This ring closes the top of a welded tower that carries five hydraulic cylinders. An oil distributor sits on it. We build 300 a year.

Angles start at the first cylinder; radii are from the tower's axis.

- Distributor: a 41 mm flange on top, a 27.2 mm spigot that the ring must centre, and five M2 screws at radius 17.3, at 0°, 72° and so on.
- Cylinder ears, from below: pairs at 0°, 72° and so on. Their tabs are 1.5 mm thick, lie 4.25 mm to each side of that line, and run from 15 to 18 mm out.
- Tower ribs, from below: at 36°, 108° and so on, with tabs 3 mm thick, 15.5 to 18.5 mm out.

When the grab closes, each ear pair pushes up with 151 N; the ribs hold the ring down.

The interfaces settle the plan: 41 mm outside, a 27.5 mm bore round the spigot, and slots with 0.25 mm of play. What is left to choose is the thickness.

Treat the ring between two ribs as a straight beam, 21.7 mm long on the screws' circle and fixed at its ends. Two forces of 75.5 N, 6.6 mm from the ribs, give 347 N·mm there. Beside a rib slot only 3.5 mm of width remains, so 2 mm plate sees about 149 MPa, without help from weld or flange. At 1.5 mm it would be 264 MPa, past the yield of S235. So I take 2 mm.

That also gives an M2 thread five turns. The ring is laser-cut; the five screw holes are drilled and tapped after welding, clear of distortion and spatter.

The part in build123d (millimetres):

```python
"""Top disc."""

from build123d import *

LIGHT_T = 1.5
MEDIUM_T = 2
HEAVY_T = 3
TAB_PLAY = 0.25
TINES = 5
PITCH = 360 / TINES
DISC_D = 41
FLANGE_SCREW_R = 17.3
DISC_BORE_D = 27.5
RIB_TOP_TAB = (15.5, 18.5)
TOP_EAR_TAB = (15, 18)
TOP_EAR_GAP = 7


def tab_slot(tab, thickness, offset=0.0):
    """The slot for a tab that runs along x from tab[0] to tab[1]."""
    with BuildSketch() as sketch:
        with Locations(((tab[0] + tab[1]) / 2, offset)):
            Rectangle(tab[1] - tab[0] + TAB_PLAY, thickness + TAB_PLAY)
    return sketch.sketch


with BuildPart() as part:
    with BuildSketch():
        Circle(DISC_D / 2)
        Circle(DISC_BORE_D / 2, mode=Mode.SUBTRACT)
        for k in range(TINES):
            add(Rot(0, 0, (k + 0.5) * PITCH) * tab_slot(RIB_TOP_TAB, HEAVY_T), mode=Mode.SUBTRACT)
            for side in (-1, 1):
                add(Rot(0, 0, k * PITCH) * tab_slot(TOP_EAR_TAB, LIGHT_T, side * (TOP_EAR_GAP + LIGHT_T) / 2), mode=Mode.SUBTRACT)
    extrude(amount=MEDIUM_T)
    with PolarLocations(FLANGE_SCREW_R, TINES):
        Hole(1)  # M2

result = part.part
```
